Below a silo's roof hangs a mast whose foot is pushed backward by a long arm; this tie pulls the foot back to the mast's left side leg, as seen looking out along the arm. Take the centre of its upper seat as datum, on a 50 mm wide vertical face that looks backward and has its edges rounded by 2 mm. The lower seat's centre lies 130 mm back, 122 mm inward and 235 mm down, on a 60 mm wide vertical face that looks sideways, toward that leg. A caught cleaning head puts about 18 kN of tension in it. The surroundings are dusty, and 40 are made each year.

The two seats lie 295 mm apart, and the tie meets each at a steep slant, 64° and 66° off square. The two faces also look different ways, so the end cuts are twisted against each other. Round tube suits this: it has no corners that must line up. The blank is sawn, and the steep mitres are milled so that they close on their seats for welding.

Diameter 32 mm is about what the upper seat takes. Cut at that slant, the tube's foot covers 44 mm of the 50 mm face, which leaves 3 mm each side for the fillet. Only 1 mm of that is flat, and the fillet runs out onto the leg's rounded edge.

With a 4 mm wall the section is 352 mm², and 18 kN gives 51 MPa, below the roughly 115 MPa of welded 6061. The material is 6061-T6, so that it can be welded to an aluminium mast.

CAD program (build123d, mm):

```python
"""Near lower diagonal, on the left leg. The origin is the upper seat's centre; z runs down along the tube to the lower seat's centre, and x points mostly backward."""

import math
from collections import namedtuple
from build123d import *

X, Y, Z = Vector(1, 0, 0), Vector(0, 1, 0), Vector(0, 0, 1)
UP = (Align.CENTER, Align.CENTER, Align.MIN)
G34, G38 = 26.441, 16.662  # ISO 228 G3/4 and G3/8
PITCH = {6: 1, 8: 1.25, 10: 1.5, 12: 1.75, 14: 1.5, 16: 2, 20: 2.5, 25: 1.5, 44: 1.5, 58: 1.5, 60: 2, G34: 1.814, G38: 1.337}
PLATE_T, CHEEK_GAP = 8, 50
LEG_R, LEG = 155, 50
STRUT_Z = -815
DIAGONAL_D = 32
DIAGONAL_WALL = 4
DIAGONAL_STEP = 30
DIAGONAL_FOOT_Z = -1080
Cut = namedtuple("Cut", "section length start end holes", defaults=((0, 0), (0, 0), ()))


def at(origin, along=Z, across=None):
    """A place whose z lies along one way and whose x lies across it."""
    along = Vector(along).normalized()
    across = Vector(across) if across is not None else (Y if abs(along.X) > 0.9 else X)
    return Location(Plane(Vector(origin), x_dir=across - along * across.dot(along), z_dir=along))


def point(frame, *p):
    return (frame * Pos(*p)).position


def way(frame, v):
    return point(frame, Vector(v)) - frame.position


def drill(holes):
    """Cuts holes into the part that is being built. A blind thread is drilled three pitches deeper."""
    for h in holes:
        with Locations(at(h.at, h.along)):
            Cylinder((h.tap or h.d) / 2, h.depth, align=UP, mode=Mode.SUBTRACT)
            if h.sink:
                Cone(h.sink / 2, 0, h.sink / 2, align=UP, mode=Mode.SUBTRACT)
            if h.blind:
                full = h.depth + 3 * PITCH.get(h.tap, 0)
                Cylinder(h.d / 2, full, align=UP, mode=Mode.SUBTRACT)
                with Locations((0, 0, full)):
                    Cone(h.d / 2, 0, 0.3 * h.d, align=UP, mode=Mode.SUBTRACT)


def tube(d, wall):
    return {"type": "tube", "d": d, "wall": wall}


def strut(section, a, face_a, b, face_b, across=None):
    """The cut and the place of a member that runs from a on one flat face to b on another."""
    a, b = Vector(a), Vector(b)
    place = at(a, b - a, across if across is not None else face_a)
    u, v, w = (way(place, axis) for axis in (X, Y, Z))
    ends = [tuple(math.degrees(math.atan(-n.dot(side) / n.dot(w))) for side in (u, v)) for n in (face_a, face_b)]
    return Cut(section, (b - a).length, *ends), place


SIDES = (-1, 1)
DIAGONAL = tube(DIAGONAL_D, DIAGONAL_WALL)
CHEEK_OUT = CHEEK_GAP / 2 + PLATE_T
LOWER_DIAGONALS = [strut(DIAGONAL, (LEG / 2, s * LEG_R, STRUT_Z - DIAGONAL_STEP), X, (LEG_R, s * CHEEK_OUT, DIAGONAL_FOOT_Z), Y) for s in SIDES]
cut = LOWER_DIAGONALS[0][0]

s, spare = cut.section, 200
with BuildPart() as piece:
    with BuildSketch(Plane.XY.offset(-spare)):
        if s["type"] == "round":
            Circle(s["d"] / 2)
        elif s["type"] == "tube":
            Circle(s["d"] / 2)
            Circle(s["d"] / 2 - s["wall"], mode=Mode.SUBTRACT)
        elif s["type"] == "box":
            RectangleRounded(s["w"], s["h"], s["r"])
            Rectangle(s["w"] - 2 * s["wall"], s["h"] - 2 * s["wall"], mode=Mode.SUBTRACT)
        else:
            Rectangle(s["w"], s["h"])
    extrude(amount=cut.length + 2 * spare)
    for z, angles, keep in ((0, cut.start, Keep.TOP), (cut.length, cut.end, Keep.BOTTOM)):
        split(bisect_by=Plane((0, 0, z), z_dir=(*(-math.tan(math.radians(a)) for a in angles), 1)), keep=keep)
    drill(cut.holes)

result = piece.part
```
